In a cable plug with a plastic hood, the upper half of the cable clamp must help to hold the leg against a 50 N pull and also join its braid to the connector's metal shell. The datum is the clamp's screw line, in the plane of the cable's axis where the two halves meet: the lower half has M2 threads 8.7 mm each side, the braid, folded back under copper tape, is 9.1 mm across and is to be flattened to 7.3 mm, the shell's flat top lies 4.55 mm up, 23.7 to 28 mm ahead, and a rib of the hood gives a stop 5.71 mm up, 11 mm ahead. Soldered cores pass below, up to 3.4 mm high, the hood's ceiling is at 5.8 mm and its room for the clamp measures 22.4 x 8.2 mm; the bay is dry at 15 to 40 °C, and the order is 4,000 a year.

One strip can grip the braid and reach the shell if it both conducts and springs, so the plate is stamped from 0.5 mm phosphor bronze and nickel-plated.

The saddle's crown stands 3.65 mm above the joint, half of the 7.3 mm wanted. Its feet close solid on the lower half, so the shape sets the squeeze, not the fitter's hand. At 22 x 7.6 mm it fits the hood's room, and 2.4 mm holes clear the screws.

A finger 4.2 mm wide rises over the cores to a heel under the hood's rib, then runs 14.5 mm to the shell. The heel is bent 5 degrees further than it sits, which presses the finger back by 14.5 x tan 5° = 1.3 mm. The force is estimated at 3.5 N, still to be tested. At the heel that gives 3.5 x 14.5 / 0.175 = 290 MPa, which hard-rolled bronze carries.

The tip turns up, so a rounded knuckle touches the shell, not a cut edge. Inside bend radii are 1.0 mm in the saddle and 1.5 mm in the finger.

The part in CadQuery (millimetres):

```python
"""Earth plate. The upper half of a plug's cable clamp, with a spring finger that joins the braid to the shell.

The finger is drawn as it sits in the closed plug. Make it with the heel bent 5 degrees further, tip down, or it won't press on the shell.
"""

from math import radians, tan
import cadquery as cq

CABLE_D = 8.1
TAPE_T = 0.5  # braid folded back and wrapped in copper tape
SQUEEZE, BITE = 0.7, 0.2  # a side: a clamp flattens the taped leg and bites into it, by 20% in all
GRIP_R = CABLE_D / 2 + TAPE_T - SQUEEZE - BITE
CLAMP_ANGLE = 60
PLUG_REAR = -39
LOBE = (11, 25.2)
GRIP_X = PLUG_REAR + LOBE[0] / 2
GRIP_PITCH = 17.4
GRIP_W = 7.6
GRIP_L = 22
EARTH_T = 0.5
FINGER_W = 4.2
FINGER_R = 1.5
FINGER_ROOT, HEEL, KNUCKLE, FINGER_TIP = -27.5, (-22.5, 5.5), (-8, 4.75), (-6.3, 5.3)  # on its middle line
FINGER = [(GRIP_X, GRIP_R + EARTH_T / 2), (FINGER_ROOT, GRIP_R + EARTH_T / 2), HEEL, KNUCKLE, FINGER_TIP]


def saddle_line(span, t, toe):
    """Corners of a clamp's middle line, from its crown to the end of a foot."""
    r, lean = GRIP_R + t / 2, radians(CLAMP_ANGLE)
    crown = span / 2 + SQUEEZE + r * tan(lean / 2)
    return [(crown, r), (crown + GRIP_R / tan(lean), t / 2), (toe, t / 2)]


EARTH_SADDLE = saddle_line(0, EARTH_T, GRIP_L / 2), EARTH_T, 2 * EARTH_T, GRIP_W, GRIP_PITCH, 2.4


def strip(plane, line, t, radius, width):
    """A bent strip of sheet, from the corners and bend radius of its middle line."""
    points = [cq.Vector(*p) for p in line]

    def beside(point, run):
        """The point on the sheet's face, to the left of the middle line."""
        p = point + cq.Vector(-run.y, run.x) * (t / 2)
        return p.x, p.y

    outline = cq.Workplane(plane).moveTo(*beside(points[0], (points[1] - points[0]).normalized()))
    # out along one face, back along the other
    for path in (points, points[::-1]):
        runs = [(b - a).normalized() for a, b in zip(path, path[1:])]
        for corner, a, b in zip(path[1:-1], runs, runs[1:]):
            reach = radius * tan(a.getAngle(b) / 2)
            outline = outline.lineTo(*beside(corner - a * reach, a)).tangentArcPoint(
                beside(corner + b * reach, b), relative=False
            )
        outline = outline.lineTo(*beside(path[-1], runs[-1])).lineTo(*beside(path[-1], runs[-1] * -1))
    return outline.close().extrude(width / 2, both=True)


def saddle(line, t, radius, width, pitch, hole):
    """A clamp; its screws draw its feet down solid."""
    screws = cq.Workplane("XY").pushPoints([(0, -pitch / 2), (0, pitch / 2)]).circle(hole / 2).extrude(t)
    return (
        strip("YZ", [(-y, z) for y, z in line[::-1]] + line, t, radius + t / 2, width)
        .faces("<Y or >Y")
        .edges("|Z")
        .fillet(2)
        .cut(screws)
    )


finger = strip("XZ", [(x - GRIP_X, z) for x, z in FINGER], EARTH_T, FINGER_R + EARTH_T / 2, FINGER_W)

result = saddle(*EARTH_SADDLE).union(finger)
```
